For the steering of a model catamaran: the part that turns a pinion's rotation into the sideways travel of the tube linking both rudders. One a year.

Datum: the tube's axis, with x along it from the middle of the travel, y aft and z up.

- The tube is 7.94 mm in diameter. This part moves with it.
- The pinion has 17 teeth, module 1, 20°. Its axis runs fore and aft at x 0, z 16, and its teeth cover the whole width of this part.
- Travel is 56.7 mm each way, in full mesh, and must end there on a solid stop.
- A fixed post is there to stop against: x ±4.5, y -13 to -6.5, z 0 to 5.5.
- The tube runs in a channel whose upper edge is at z 0; stay above that.
- The drive pushes with up to 36 N. Splashing water, no grease.

The teeth are needed over 113 mm of travel plus a margin. I use 39 gaps of module 1, which is 122.5 mm and leaves 4.6 mm beyond the pinion's centre at each stop.

PA12 runs without grease, and printing puts teeth, saddle and stops in one piece. The underside is a saddle of 8.09 mm bore that sits on top of the tube and is bonded there. It starts 2 mm above the tube's axis, so it never touches the channel. About 2.2 mm of nylon is left under the teeth, and the tube backs it. The body is 12 mm wide, and the gaps are cut 0.15 mm oversize for backlash.

At each end a lug sticks out 5 mm forward and meets the post at 56.7 mm. The lugs are 3.5 mm thick and high. With 36 N at the middle of the contact, the root sees about 14 MPa.

CAD program (build123d, mm):

```python
"""Rack. The origin lies on the tie bar's axis."""

import math
from build123d import *

STOCK_Y, HELM = 948, 36  # the stops; the controller steers to 35 degrees
BAR_Y = 870
BAR_Z = 362
BAR_D = 7.938
TILLER_ARM = STOCK_Y - BAR_Y
BAR_TRAVEL = TILLER_ARM * math.tan(math.radians(HELM))
PINION_Z = 378
PINION_TEETH = 17
RACK_MODULE = 1
RACK_GAPS, RACK_W, RACK_BACKLASH = 39, 12, 0.15
RACK_L = RACK_GAPS * math.pi * RACK_MODULE
STOP_POST, STOP_LUG, STOP_TOP = (9, 6.5), (3.5, 5), 5.5  # a lug at each end of the rack meets a post on the guide
X = Vector(1, 0, 0)
CUT = Mode.SUBTRACT


def slab(x0, x1, y0, y1, z0, z1, mode=Mode.ADD):
    with Locations((x0, y0, z0)):
        Box(x1 - x0, y1 - y0, z1 - z0, align=Align.MIN, mode=mode)


def boss(d, start, way, length, mode=Mode.ADD):
    with Locations(Plane(start, z_dir=way)):
        Cylinder(d / 2, length, align=(Align.CENTER, Align.CENTER, Align.MIN), mode=mode)


def bore(d, start, way, length):
    boss(d, start, way, length, CUT)


pitch_z, pitch, slope = PINION_Z - BAR_Z - RACK_MODULE * PINION_TEETH / 2, math.pi * RACK_MODULE, math.tan(math.radians(20))
gap, deep, lug = pitch / 4 + RACK_BACKLASH / 2, 1.25 * RACK_MODULE, BAR_TRAVEL + STOP_POST[0] / 2
with BuildPart() as rack:
    slab(-RACK_L / 2, RACK_L / 2, -RACK_W / 2, RACK_W / 2, 2, pitch_z + RACK_MODULE)
    for x in (-lug - STOP_LUG[0], lug):
        slab(x, x + STOP_LUG[0], -RACK_W / 2 - STOP_LUG[1], RACK_W / 2, 2, STOP_TOP)
    bore(BAR_D + 0.15, -X * RACK_L, X, 2 * RACK_L)
    with BuildSketch(Plane.XZ):
        with Locations((0, pitch_z)), GridLocations(pitch, 0, RACK_GAPS, 1):
            Polygon((deep * slope - gap, -deep), (gap - deep * slope, -deep), (gap + deep * slope, deep), (-gap - deep * slope, deep), align=None)
    extrude(amount=RACK_W, both=True, mode=CUT)

result = rack.part
```
